This is the load floor of a dumper's tipping flatbed. x runs rearward from its front edge, y from the centre plane, z from the ground.

- Its top is at z 700. It carries 800 kg, spread over 1,332 × 952 mm.
- Below it lie two rails, 38 wide, at y ±152, and ribs, 38 wide, at x 328, 683, 1,038 and 1,335, out to y ±466.
- A headboard 952 wide stands on it at x 1,332, with posts behind it to x 1,373.
- Stake sockets, 53 outside and 42 bore, are welded beneath at x 282 and 1,084, y ±441. They end at z 640. Their tie plates, at z 641 to 646, need the floor's edge to weld to.
- It tips 61.9° about x 250, z 565. The track's lugs then lie on a 177 mm radius about x 231, z 325, between y 220 and 400.
- Outdoors; 60 a year.

One 3 mm S235 sheet, folded down on three sides, makes floor and edges together. The payload presses with 7,850 N / (1.332 × 0.952 m) = 6.2 kPa. Taken as a strip held at two ribs 317 mm apart, the sheet sees 0.0062 × 317² / (2 × 3.04²) = 34 MPa, so dents matter more than strength.

The side edges are 60 mm deep. That reaches the sockets' feet and gives the tie plates something to weld to.

The front lip is only 45 mm. At full tip it swings down past the track and clears the lugs by 11 mm. At 60 mm it would hit them.

The sheet runs on to x 1,378, which leaves 5 mm behind the posts for their welds. The rear has no fold.

The stake holes are 49 mm. They are smaller than the sockets' 53, so the sheet rests on each socket's rim, and wider than the bore, so a stake enters freely. Their edges come within 3.5 mm of the side bends. A hole cut in the flat blank needs about 6 mm, twice the sheet's thickness, or the fold pulls it out of shape and the sheet no longer lies flat on the rim. So the blank gets only a 6 mm pilot hole at each centre, 25 mm clear of the bend. The four holes are sawn out to 49 mm from these pilots after the side edges are folded, and before the sockets are welded on.

The part in CadQuery (millimetres):

```python
"""Deck."""

from math import cos, radians

import cadquery as cq

SIDES = (-1, 1)  # the right side mirrors the left
T3 = 3.04
BEND_RADIUS = 4
DECK_Z, DECK_HALF, DECK_END, DECK_EDGE, DECK_LIP = 700, 476, 1378, 60, 45
DECK_UNDER = DECK_Z - T3
STAKE_XS = (282, 1084)
STAKE_Y = 441
SOCKET_MOUTH = 49

STAKES = [(x, s * STAKE_Y) for x in STAKE_XS for s in SIDES]

back = BEND_RADIUS + T3  # from the outside corner of a fold to where the sheet starts to bend
half, top, bottom = DECK_HALF - back, DECK_Z - back, DECK_Z - DECK_EDGE
outer_mid, inner_mid = back * cos(radians(45)), BEND_RADIUS * cos(radians(45))

sheet = (
    cq.Workplane("XY", origin=(back, 0, DECK_UNDER))
    .box(DECK_END - back, 2 * half, T3, centered=(False, True, False))
)

# front lip with its bend
lip = (
    cq.Workplane("XZ")
    .moveTo(back, DECK_Z)
    .threePointArc((back - outer_mid, top + outer_mid), (0, top))
    .lineTo(0, DECK_Z - DECK_LIP)
    .lineTo(T3, DECK_Z - DECK_LIP)
    .lineTo(T3, top)
    .threePointArc((back - inner_mid, top + inner_mid), (back, DECK_UNDER))
    .close()
    .extrude(half - 2, both=True)
)

# side flange and its bend, which stops short of the front corner
flange = (
    cq.Workplane("XZ", origin=(0, DECK_HALF, 0))
    .polyline([(0, top), (0, bottom), (DECK_END, bottom), (DECK_END, top)])
    .close()
    .extrude(T3)
    .edges("|Y").edges("<X").edges("<Z")
    .fillet(15)
)
bend = (
    cq.Workplane("YZ", origin=(back + 2, 0, 0))
    .moveTo(half, DECK_Z)
    .threePointArc((half + outer_mid, top + outer_mid), (DECK_HALF, top))
    .lineTo(DECK_HALF - T3, top)
    .threePointArc((half + inner_mid, top + inner_mid), (half, DECK_UNDER))
    .close()
    .extrude(DECK_END - back - 2)
)
side = flange.union(bend)

# sawn after folding, from 6 mm pilots in the blank: their edges come within 3.5 of the side bends
sockets = (
    cq.Workplane("XY", origin=(0, 0, DECK_UNDER))
    .pushPoints(STAKES)
    .circle(SOCKET_MOUTH / 2)
    .extrude(T3)
)

result = sheet.union(lip).union(side).union(side.mirror("XZ")).cut(sockets)
```
